Design the carrier for a 0.54 kg lens in a wafer stepper. Heights are in mm along the optical axis from the lens's ground step, positive toward the mirror. The step spans diameters 64.1 to 70.1, and the rim above it is 70.95. A 2.5 x 6 pin at height 2.1 keys the rim, its tip 34.1 from the axis. A sleeve, 70.85 at its nose and 75.5 above, enters from the mirror side and stops at height 41 on four M3 screws, on a 58 square. It presses the lens down with up to 430 N; shocks add 90 N. The carrier seats at height 35 against a shim, on four M4 screws on a 75 square, and centres in a 90 H7 bore. It must roll half a degree each way, pushed by two set screws 50 from the axis. Mask and wafer planes cross height 0 at 38.9 either side of the axis, opening outward at 15 degrees. We need 40 a year for clean room use.

The lens seat, spigot and seating face must agree, so this is a turned part with those three finished in one chucking. I use 6061-T6 tube, stress relieved after the flange is milled, then black anodised.

A 71 mm bore leaves the rim 0.05 mm of play, and a 15 degree funnel leads the glass in. The lip is 2 mm thick; 520 N over its 71 mm root is about 1 MPa in shear and, with the glass bearing up to 2.45 mm inside the root, at most 9 MPa in bending, where 6061-T6 yields near 275 MPa. Outside, a 15 degree cone runs parallel to the mask and wafer planes and stays 1.3 mm off them, which thins the wall to 2 mm at the seat.

The flange is 91 mm across for the same clearance and 100 mm the other way, where the set screws push. Its 5 mm holes give the M4s their half degree of roll. The M3 holes are 8.5 mm deep and end within the flange, clear of the 4 mm barrel wall.

CAD program (FreeCAD, mm):

```python
"""Cell. Its cone and the sides of its flange clear the wafer at +X and the reticle at -X."""

import FreeCAD as App
import Part
from FreeCAD import Vector
from math import cos, radians, sin, tan

EDGE, BREAK, LEAD_IN = 0.8, 0.3, 0.5
REGISTER_D = 90
SCREW_CLEAR = 5
SCREW_SPAN = 75
SCREWS = [Vector(x, y, 0) for x in (-SCREW_SPAN / 2, SCREW_SPAN / 2) for y in (-SCREW_SPAN / 2, SCREW_SPAN / 2)]
SMALL_D = 3
SMALL_CORE = 2.5
SMALL_TAPPED = 6.5
SMALL_DRILLED = 8.5
SMALL_SPAN = 58
SMALL_SCREWS = [Vector(x, y, 0) for x in (-SMALL_SPAN / 2, SMALL_SPAN / 2) for y in (-SMALL_SPAN / 2, SMALL_SPAN / 2)]
RIM_Z = 2.1
TILT = 15  # of the reticle and wafer planes to the optical axis
DOWEL_L = 6
DOWEL_PRESS = 2.48
SPOT_FACE_D, SPOT_FACE_AT = 5, 37.6
PAD_Z = 37
SHIM_T = 2
FLANGE_D, FLANGE_W, FLANGE_H, FLANGE_T, FLANGE_TOP = 118, 91, 100, 5.5, PAD_Z - SHIM_T
FLANGE_Z = FLANGE_TOP - FLANGE_T
NOSE_D, BARREL_D, SPIGOT_D, SPIGOT_L = 74, 84, REGISTER_D - 0.03, 6
CELL_TOP = FLANGE_TOP + SPIGOT_L
LIP_D, LIP_T, SEAT_D, SEAT_DEPTH, MOUTH_D, FUNNEL = 65.5, 2, 71, 9, 76, 15
CONE_TOP = (BARREL_D - NOSE_D) / 2 / tan(radians(TILT)) - LIP_T
FUNNEL_TOP = SEAT_DEPTH + (MOUTH_D - SEAT_D) / 2 / tan(radians(FUNNEL))

section = [
    (LIP_D / 2 + BREAK, -LIP_T),
    (NOSE_D / 2 - BREAK, -LIP_T),
    (NOSE_D / 2 + BREAK * sin(radians(TILT)), -LIP_T + BREAK * cos(radians(TILT))),
    (BARREL_D / 2, CONE_TOP),
    (BARREL_D / 2, FLANGE_Z),
    (FLANGE_D / 2 - BREAK, FLANGE_Z),
    (FLANGE_D / 2, FLANGE_Z + BREAK),
    (FLANGE_D / 2, FLANGE_TOP - BREAK),
    (FLANGE_D / 2 - BREAK, FLANGE_TOP),
    (SPIGOT_D / 2, FLANGE_TOP),
    (SPIGOT_D / 2, CELL_TOP - EDGE),
    (SPIGOT_D / 2 - EDGE, CELL_TOP),
    (MOUTH_D / 2 + LEAD_IN, CELL_TOP),
    (MOUTH_D / 2, CELL_TOP - LEAD_IN),
    (MOUTH_D / 2, FUNNEL_TOP),
    (SEAT_D / 2, SEAT_DEPTH),
    (SEAT_D / 2, 0),
    (LIP_D / 2 + BREAK, 0),
    (LIP_D / 2, -BREAK),
    (LIP_D / 2, -LIP_T + BREAK),
]
outline = Part.makePolygon([Vector(x, 0, z) for x, z in section + section[:1]])
cell = Part.Face(outline).revolve(Vector(0, 0, 0), Vector(0, 0, 1), 360)

# Only the flange reaches past the sides of this box
cell = cell.common(Part.makeBox(FLANGE_W, FLANGE_H, FLANGE_H, Vector(-FLANGE_W / 2, -FLANGE_H / 2, -FLANGE_H / 2)))

holes = [Part.makeCylinder(SCREW_CLEAR / 2, FLANGE_T, at + Vector(0, 0, FLANGE_Z)) for at in SCREWS]
for at in SMALL_SCREWS:
    holes.append(Part.makeCylinder(SMALL_CORE / 2, SMALL_DRILLED, at + Vector(0, 0, CELL_TOP - SMALL_DRILLED)))
    holes.append(Part.makeCylinder(SMALL_D / 2, SMALL_TAPPED, at + Vector(0, 0, CELL_TOP - SMALL_TAPPED)))

spot_face = Vector(0, SPOT_FACE_AT, RIM_Z)
holes.append(Part.makeCylinder(SPOT_FACE_D / 2, DOWEL_L, spot_face, Vector(0, 1, 0)))
holes.append(Part.makeCylinder(DOWEL_PRESS / 2, DOWEL_L, spot_face, Vector(0, -1, 0)))

for hole in holes:
    cell = cell.cut(hole)

result = cell
Part.show(result)
```
